- One arm of a folding crossbar on a weld scanner. Probe holders and a carriage slide along it and clamp anywhere.
- Datum: the hinge axis. The bar begins 26 mm from it, and the carriage's middle must reach 230 mm.
- The carriage's sleeve has a 20.5 mm square hole. Its 5 mm screw tip presses 5.5 mm from the bar's centre, from front or rear.
- Holders key in with a rib 5.8 mm high and 2.5 mm deep. A hook pulls on a 45° flank that starts 1 mm below the surface. They may face front or rear.
- The hinge has tongues 5.8 mm wide and 16 mm long above and below centre, cross-pinned by 3 mm pins at 31 and 38 mm.
- A 13 x 0.8 mm ruler lies on top; an M4 screw holds the end cap.
- Bending 8 N m, wet use, 400 a year.

Every interface but the pins and the end screw can run the whole length, so the bar is an extrusion: 400 pieces of 211 mm are 84 m a year from one die. 6063-T6 extrudes cleanly into thin lips, and clear anodising protects it.

- **Section:** 20 mm square with 1 mm corners.
- **Front and rear:** equal dovetail slots with a 6 mm mouth, 4.5 mm deep and 10.8 mm wide inside. Being equal, they let one piece serve all four positions.
- **Top and bottom:** plain 6 mm slots for the tongues, and a bed 13.4 mm wide and 0.9 mm deep that sinks the ruler below the surface.
- **Centre:** a 3.3 mm bore comes out of the die as the tapping hole for M4, threaded 12 mm deep at the outer end.

After sawing, only two 3 mm cross holes and that thread remain to be made. The bar ends at 237 mm, which leaves room for the cap's tabs beyond the carriage screw. At about 850 mm³ the 8 N m gives 9 MPa.

The model, in build123d:

```python
"""Half bar. x runs outward from the hinge, and z = 0 is the middle of the bar; the hinge axis lies 2.5 above it."""

from build123d import *

DOWEL = 3
BAR, BAR_CORNER, BAR_BORE = 20, 1, 3.3
BAR_FROM, BAR_TO = 26, 237  # from the hinge
SLOT, SLOT_LIP, SLOT_DEEP, SLOT_WIDE = 6, 1, 4.5, 10.8  # dovetail slots in the sides, plain ones above and below
BAR_PINS = (31, 38)  # spring pins through the knuckle's tongues
BAR_THREAD = 12
RULER_BED, RULER_BED_DEEP = 13.4, 0.9
DOWN = (Align.CENTER, Align.CENTER, Align.MAX)
CUT = Mode.SUBTRACT


def face_at(point, normal):
    """A place on a face, with z pointing out of the metal."""
    return Plane(origin=point, z_dir=normal).location


def bar_section():
    flank = SLOT_LIP + (SLOT_WIDE - SLOT) / 2
    slot = [(BAR / 2, SLOT / 2), (BAR / 2 - SLOT_LIP, SLOT / 2), (BAR / 2 - flank, SLOT_WIDE / 2), (BAR / 2 - SLOT_DEEP, SLOT_WIDE / 2)]
    with BuildSketch(mode=Mode.PRIVATE) as section:
        RectangleRounded(BAR, BAR, BAR_CORNER)
        with PolarLocations(0, 2):
            Polygon(*slot, *[(y, -z) for y, z in reversed(slot)], align=None, mode=CUT)
        with Locations((0, BAR / 2), (0, -BAR / 2)):
            Rectangle(SLOT, 2 * SLOT_DEEP, mode=CUT)
        with Locations((0, BAR / 2)):
            Rectangle(RULER_BED, 2 * RULER_BED_DEEP, mode=CUT)
        Circle(BAR_BORE / 2, mode=CUT)
    return section.sketch


with BuildPart() as bar:
    with BuildSketch(Plane.YZ.offset(BAR_FROM)):
        add(bar_section())
    extrude(amount=BAR_TO - BAR_FROM)
    with Locations(*[(x, 0, 0) for x in BAR_PINS]):
        Hole(DOWEL / 2)
    with Locations(face_at((BAR_TO, 0, 0), (1, 0, 0))):
        Cylinder(2, BAR_THREAD, align=DOWN, mode=CUT)  # M4 for the end cap

result = bar.part
```
